Design the piece that joins a brush gearmotor to the 2.5 mm end plate of a cleaning head and lets its chain be tightened. From the motor's axis, the end plate has a window 62 mm along the chain and 56 mm high with 18 mm corners, and 5.5 mm holes at ±43.5 along and ±26 up. A stay shares the two holes farthest from the brush, on the motor's side. The motor has a 60 mm square face, a 50 mm pilot 5 mm long, and four M5 threads on a 70 mm circle, at 45 degrees. The chain runs 26.5 mm beyond the plate's inner face, pulls with 553 N at peak, and needs 2 mm of adjustment each way. It gets wet. Yearly need: 50.

The motor's screws and the end plate's window overlap at the corners, so ordinary screw heads would hold the mount off the plate. Countersunk M5 screws solve that, and they need thickness. I use 5 mm 5052, which also matches the pilot's length, so the pilot doesn't stand out.

The blank is laser-cut to 112 x 74 mm with a 50.3 mm hole for the pilot. The four motor holes are then drilled and countersunk in a jig, from the face that meets the end plate.

Four slots, 5.5 mm wide, give the 2 mm of travel each way along the chain. They lie outside the motor's body, where a spanner reaches the screws. At peak, 553 N x 26.5 mm is 14.7 N m; over the 87 mm between the slots that puts 169 N on each pair of screws. The pull itself runs along the slots, where only friction holds the mount: at a coefficient of 0.15, 553 N asks for 3.7 kN of clamping in all, and M5 screws set at 4 N m give about 4 kN each. But beside a 5.5 mm slot an 8 mm hexagon head rests on only some 10 mm², and at 400 MPa it would sink into the 5052. So the two screws nearest the brush each need a 15 x 1.2 mm washer under the head; the stay spreads the load of the other two.

CAD program (CadQuery, mm):

```python
"""Motor mount. Slots set the chain's slack. z = 0 is the face against the end plate."""

import math
import cadquery as cq

SIDES = (-1, 1)
CLEAR = {3: 3.4, 4: 4.5, 5: 5.5, 6: 6.6, 8: 9.0, 10: 10.5}  # ISO 273
AXIS_Z = 85
PILOT_D = 50
MOTOR_BOLT_R = 35
MOTOR_BOLTS = [(a * MOTOR_BOLT_R / math.sqrt(2), b * MOTOR_BOLT_R / math.sqrt(2)) for a in SIDES for b in SIDES]
CHAIN_PITCH = 9.525
SPROCKET_TEETH = 19
CHAIN_LINKS = 54
BRUSH_MOTOR_X = (CHAIN_LINKS - SPROCKET_TEETH) / 2 * CHAIN_PITCH
MOUNT_T = 5
MOUNT_HOLES = [(BRUSH_MOTOR_X + a * 43.5, AXIS_Z + b * 26) for a in SIDES for b in SIDES]


result = (
    cq.Workplane("XY")
    .rect(112, 74)
    .extrude(-MOUNT_T)
    .edges("|Z")
    .fillet(4)
    .faces(">Z")
    .workplane(origin=(0, 0, 0))
    .hole(PILOT_D + 0.3)
    .pushPoints([(x - BRUSH_MOTOR_X, z - AXIS_Z) for x, z in MOUNT_HOLES])
    .slot2D(4 + CLEAR[5], CLEAR[5])
    .cutThruAll()
    .pushPoints(MOTOR_BOLTS)
    .cskHole(CLEAR[5], 2 * 5.6, 90)  # ISO 10642
)
```
